Through the hollow elbow joint of a robot arm, a 5.3 mm bundle of wires must pass a motor shaft that spins at up to 3000 rpm, and the same part must carry the output's angle back to an encoder ring behind the motor. All stations count from the output flange's front face: the flange has a 20 mm bore from 1 mm in front to 7.5 mm behind it, the motor shaft leaves a 22 mm hole, a 20 × 27 × 4 mm bearing in that shaft's end sits from 118.7 to 122.7 mm, and the ring's 20 mm hub runs from 126.9 to 133.9 mm with an M3 set screw at 131.5 mm. The only loads are the wires' twist and the ring's weight; 60 are needed a year.

Wires beside a 3000 rpm shaft need a smooth wall that turns with the output. This is a drawn 6061 tube, turned against the tailstock to 19.94 mm outside with a 17 mm bore. It clears the motor shaft by 1 mm all round.

The front end is bonded into the flange over 8.5 mm, and the 0.06 mm of play holds the adhesive. From there to the encoder ring is about 120 mm, too far to trust a glued end to keep the ring centred. The rear is therefore turned to 19.99 mm as a journal for the bearing, and the ring sits just beyond it on the same diameter.

A flat, 0.4 mm deep, lies under the set screw. It fixes the ring's angle and keeps the screw's mark below the surface, so the ring can be drawn off. The tube ends 1 mm past the hub, with its bore chamfered where the wires leave.

The model, in build123d:

```python
"""Medium cable tube."""

from build123d import *

class Sizes:
    def __init__(self, **sizes):
        vars(self).update(sizes)


DOWN = (Align.CENTER, Align.CENTER, Align.MAX)
LEAD = 0.5  # lead-in chamfer
SLIP = 0.06  # play of a pilot or a bonded seat, off the shaft
CAP_SEAT = 12
BOARD_T, BOARD_GAP, RING_T, RING_GAP, BEARING_W = 1.6, 8, 2.5, 1.3, 7  # each ring is set by a feeler, 0.4 off its reading chip
RING_HUB = 7
RING_FLAT = 0.4
TUBE_BEARING_W, TUBE_PLAY = 4, 0.01  # a bearing in the rotor shaft's end centres the cable tube beside the output's ring; g6
BIG_REAR = dict(rear="Large", tail=30, tail_bore=22, key=(4, 12, 2.5), bearing=42, tube=20, tube_bore=17, tube_bearing=27, brake_d=90, brake_t=17, brake_ear=2,
                brake_post=20, post_pcd=82, ring_d=56, control_d=92, power_d=106, power_hole=34, header_r=36, socket_r=32, hub_r=36, coil_r=46)


def module(**sizes):
    """A joint's sizes, with the stations along its axis."""
    j = Sizes(**sizes)
    j.seat = j.flange_t + j.gear_front
    j.shoulder = j.seat + j.carrier_flange
    j.ring_end = j.shoulder + j.ring_l
    j.gear_end = j.seat + j.gear_back
    j.input_end = j.seat + j.input_back
    j.hub_end = j.input_end + j.hub_l
    j.stack_start = j.input_end + j.stack_at
    j.stack_end = j.stack_start + j.stack
    j.wall_start = j.stack_end + j.winding + 2
    j.carrier_end = j.wall_start + BEARING_W + 1
    j.key_z = j.carrier_end + 1 + j.key[1] / 2
    j.control_z = j.carrier_end + j.brake_ear + j.brake_post
    j.rotor_ring_z = j.control_z - RING_GAP - RING_T
    j.shaft_end = j.rotor_ring_z + RING_T
    j.output_ring_z = j.control_z + BOARD_T + RING_GAP
    j.tube_end = j.output_ring_z + RING_HUB + 1
    j.power_z = j.control_z + BOARD_T + BOARD_GAP
    j.post_end = j.power_z + BOARD_T + j.cap_post
    j.length = j.post_end + CAP_SEAT
    return j


MEDIUM = module(name="Medium", d=130, port_d=127, port_z=94, port_x=71, seam=5, cap_low=54, cap_angle=40, nose=18, blend=9,
                wall=4.5, port_wall=7, pad=10.5, pilot=40, ring_l=15, flange_t=9, seal=(85, 100, 7), cap_post=16, bus_d=5.3, lead_way=14, sink_back=51, sink_screw=14,
                size=25, gear_d=115, gear_flange=9, gear_pcd=102, m=4, gear_body=90, gear_front=21, gear_back=27.5, gear_bore=29, gear_shaft=35,
                out_d=76, out_pcd=57, input_d=45, input_pcd=38, input_m=3, input_back=33.5, gear_screw=25, tube_screw=20, link_screw=25, flange_screw=14, dowel_l=14,
                carrier_d=94, carrier_flange=3, motor_can=91, motor_d=85, stack=20, stack_at=3, winding=5.5, air_d=63, rotor_bore=51, rim=2.2, slots=18, poles=20, hub_l=21,
                life=87, rated=140, peak=204, speed=180, motor_nm=2, rpm=3000, amps=11.5, brake_nm=1.8, gear_grams=(1428, 420, 200), motor_grams=(252, 205, 170), **BIG_REAR)


def facing(point, out):
    """A place whose z points along out."""
    return Plane(point, z_dir=out).location


def cut_holes(*sets):
    """Cuts sets of holes in the part that is being built."""
    for h in sets:
        with Locations(*[facing(p, h.out) for p in h.at]):
            if h.pitch and not h.through:  # the tap drill runs three pitches further
                Cylinder((h.d - h.pitch) / 2, h.depth + 3 * h.pitch, align=DOWN, mode=Mode.SUBTRACT)
            Cylinder(h.d / 2, h.depth, align=DOWN, mode=Mode.SUBTRACT)
            if h.bore:
                Cylinder(h.bore[0] / 2, h.bore[1], align=DOWN, mode=Mode.SUBTRACT)
            if h.pointed:
                with Locations((0, 0, -h.depth)):
                    Cone(0, h.d / 2, 0.3 * h.d, align=DOWN, mode=Mode.SUBTRACT)
            if h.sink:
                Cone(h.d / 2, h.sink / 2, (h.sink - h.d) / 2, align=DOWN, mode=Mode.SUBTRACT)


def contour(steps):
    """(radius, z) points of a turned contour from (diameter, z) corners; a third number chamfers that corner."""
    points = []
    for k, (d, z, *edge) in enumerate(steps):
        here = Vector(d / 2, z)
        ways = [(Vector(steps[k + n][0] / 2, steps[k + n][1]) - here).normalized() * edge[0] for n in (-1, 1 - len(steps))] if edge else [Vector()]
        points += [((here + w).X, (here + w).Y) for w in ways]
    return points


def half_section(steps):
    with BuildSketch(Plane.XZ) as half:
        Polygon(*contour(steps), align=None)
    return half.sketch


def turned(steps, *holes):
    with BuildPart() as part:
        revolve(half_section(steps), Axis.Z)
        cut_holes(*holes)
    return part.part


def cable_tube_steps(j):
    journal = j.shaft_end - 2 * TUBE_BEARING_W
    return [(j.tube_bore, -1), (j.tube - SLIP, -1, 0.3), (j.tube - SLIP, journal - 1), (j.tube - TUBE_PLAY, journal), (j.tube - TUBE_PLAY, j.tube_end, 0.3), (j.tube_bore, j.tube_end, LEAD)]


j = MEDIUM

with BuildPart() as tube:
    add(turned(cable_tube_steps(j)))
    with Locations((j.tube / 2 - RING_FLAT, 0, j.output_ring_z + RING_T)):
        Box(1, j.tube, RING_HUB, align=(Align.MIN, Align.CENTER, Align.MIN), mode=Mode.SUBTRACT)

result = tube.part
```
